The hand of a small robot arm needs its main frame. It joins the wrist bracket to a servo and the linkage of two jaws. Datum: centre of the bracket's front face; y forward, x to the left.

- Bracket: four M3 screws on a 14 mm circle at 45°, and a 15 × 9 mm upright grommet slot at x 14.
- Servo: shaft down at x 11, y 24, on four 12 mm M3 standoffs at x 25.5 and -23.5, y 19 and 29, their feet 20.5 mm below the datum. Its case rises 27.5 mm above the lugs, which are 2.5 mm thick. Its shaft end reaches 16 mm below the lugs and must drop through the frame, and it goes in from the front.
- Bushes under the frame: one of 11.05 mm, pressed in round the servo's hub; three with 4.46 mm spigots at x -11, y 24 and x ±4.5, y 43.5. Spigots are 1.8 mm long. Two gears run on the y 24 axes, so that spacing matters.

A bump bends the frame at the bracket with 0.95 N m. 1,000 a year.

Servo and linkage sit on the two faces of one floor, and the wrist wants an upright web. With a roof over the servo this becomes a C, laser-cut from 2 mm 5052 and bent twice. The floor is thicker than the 1.8 mm spigots, so none of them stands through.

Web and floor start 41 mm wide. Holes and slot leave 26 mm of the web at the lower screws, where 0.95 N m gives at most 950 / (26 × 2² / 6) = 55 MPa. Further out the floor widens to 59 mm for the standoffs, then narrows towards the front pivots.

The roof's underside is 47 mm above the floor, and the seated servo reaches 42 mm. Those 5 mm are needed: the servo slides in raised, then drops its shaft end through the floor.

The bush holes, one of 11 mm and three of 4.5 mm, are reamed together in one jig after bending. That fixes the 22 mm between the gears better than a laser cut would. Screw holes are 3.4 mm, so the servo can settle where its hub sits in the bush.

The part in build123d (millimetres):

```python
"""Gripper frame. The brief's datum lies at (0, -29, 20.5) here; forward is -y, and z = 0 is the floor's upper face."""

from math import atan2, cos, degrees, dist, hypot, radians, sin
from build123d import *

SIDES = (1, -1)  # left, right
FRAME_T = 2
M3_FREE = 3.4
GROMMET_SLOT = (15, 9)
SERVO_L = 40
SERVO_SHAFT = 10
SERVO_LUGS = [(SERVO_L / 2 - SERVO_SHAFT + s * 24.5, k * 5) for s in SIDES for k in SIDES]
DISC_HOLES = [(7, 0), (0, 7), (-7, 0), (0, -7)]
WRIST_WEB, WRIST_WEB_Z = 29, (8, 33)
WRIST_WAY = (14, sum(WRIST_WEB_Z) / 2)
HAND_TOP, HAND_HALF, HAND_ROOF, HAND_NOSE = 49, 20.5, 61, 78
GRIP_SERVO_Y = -53
SECTOR_TEETH = 11
SECTOR_MODULE = 2
SECTOR_X = SECTOR_TEETH * SECTOR_MODULE / 2
FOLLOWER = (4.5, -72.5)
SPIGOT_HOLE = 4.5
HUB_BUSH_HOLE = 11


def polar(r, angle, centre=(0, 0)):
    return centre[0] + r * cos(radians(angle)), centre[1] + r * sin(radians(angle))


def heading(a, b):
    return degrees(atan2(b[1] - a[1], b[0] - a[0]))


def side(x):
    """The plane at x, drawn in (y, z)."""
    return Plane.YZ.offset(x)


def front(y):
    """The plane at y, drawn in (x, z)."""
    return Plane.XZ.offset(-y)


def level(z):
    return Plane.XY.offset(z)


def outline(plane, corners):
    """A polygon of (u, v) or (u, v, radius) corners."""
    points = [c[:2] for c in corners]
    if sum(a[0] * b[1] - a[1] * b[0] for a, b in zip(points, points[1:] + points[:1])) < 0:
        points.reverse()
    with BuildSketch(plane) as sketch:
        Polygon(*points, align=None)
        for u, v, r in (c for c in corners if len(c) > 2):
            fillet(sketch.vertices().sort_by_distance((u, v, 0))[0], r)
    return sketch.sketch


def mirrored(corners):
    """The corners of a half outline, followed by their mirror image."""
    return corners + [(-c[0], *c[1:]) for c in reversed(corners)]


def strip(plane, points, t):
    """The section of a bent sheet: points run along one face, and the metal lies t to their left."""
    ways = [heading(a, b) for a, b in zip(points, points[1:])]
    near, far = [], []
    for point, before, after in zip(points, ways[:1] + ways, ways + ways[-1:]):
        turn = (after - before + 180) % 360 - 180
        radii = [(), ()] if abs(turn) < 1e-6 else [(2 * abs(t),), (abs(t),)][::1 if turn * t > 0 else -1]
        near.append((*point, *radii[0]))
        far.append((*polar(t / cos(radians(turn / 2)), before + turn / 2 + 90, point), *radii[1]))
    return outline(plane, near + far[::-1])


def circles(plane, points, d):
    with BuildSketch(plane) as sketch:
        with Locations(*points):
            Circle(d / 2)
    return sketch.sketch


def slots(plane, ends, w):
    """Round-ended slots, each between two centres."""
    with BuildSketch(plane) as sketch:
        for a, b in ends:
            with Locations(((a[0] + b[0]) / 2, (a[1] + b[1]) / 2)):
                SlotCenterToCenter(dist(a, b), w, rotation=heading(a, b))
    return sketch.sketch


def cable_slot(plane, middle):
    length, width = GROMMET_SLOT
    return slots(plane, [[(middle[0], middle[1] + s * (length - width) / 2) for s in SIDES]], width)


def both(points):
    """Each (x, v) point on the left and on the right."""
    return [(s * x, v) for s in SIDES for x, v in points]


def shifted(points, by):
    return [(u + by[0], v + by[1]) for u, v in points]


def turned(points, angle):
    return [polar(hypot(*p), heading((0, 0), p) + angle) for p in points]


CUT = dict(both=True, mode=Mode.SUBTRACT)
WRIST_MIDDLE = (0, sum(WRIST_WEB_Z) / 2)
WRIST_BOLTS = shifted(turned(DISC_HOLES, 45), WRIST_MIDDLE)
GRIP_POSTS = [(SECTOR_X - u, GRIP_SERVO_Y + v) for u, v in SERVO_LUGS]
GRIP_PIVOTS = [*both([FOLLOWER]), (-SECTOR_X, GRIP_SERVO_Y)]

root = -WRIST_WEB - 2 * FRAME_T
with BuildPart() as frame:
    extrude(strip(side(0), [(root - 1, HAND_TOP), (-WRIST_WEB, HAND_TOP), (-WRIST_WEB, -FRAME_T), (root - 1, -FRAME_T)], -FRAME_T), HAND_HALF, both=True)
    extrude(outline(level(HAND_TOP - FRAME_T), mirrored([(HAND_HALF, root), (HAND_HALF, -HAND_ROOF, 6)])), FRAME_T)
    extrude(outline(level(-FRAME_T), mirrored([(HAND_HALF, root), (HAND_HALF, root - 3), (29.5, -44, 3), (29.5, -61.5, 4), (8, -HAND_NOSE, 5)])), FRAME_T)
    extrude(circles(level(HAND_TOP), [(x, 6 - HAND_ROOF) for x in (-8, 0, 8)], M3_FREE), FRAME_T, **CUT)
    extrude(circles(front(-WRIST_WEB), WRIST_BOLTS, M3_FREE), FRAME_T, **CUT)
    extrude(cable_slot(front(-WRIST_WEB), WRIST_WAY), FRAME_T, **CUT)
    extrude(circles(Plane.XY, GRIP_POSTS, M3_FREE), FRAME_T, **CUT)
    # Four holes, reamed in one jig, set the centres of the sectors and the followers
    extrude(circles(Plane.XY, GRIP_PIVOTS, SPIGOT_HOLE), FRAME_T, **CUT)
    extrude(circles(Plane.XY, [(SECTOR_X, GRIP_SERVO_Y)], HUB_BUSH_HOLE), FRAME_T, **CUT)

result = frame.part
```
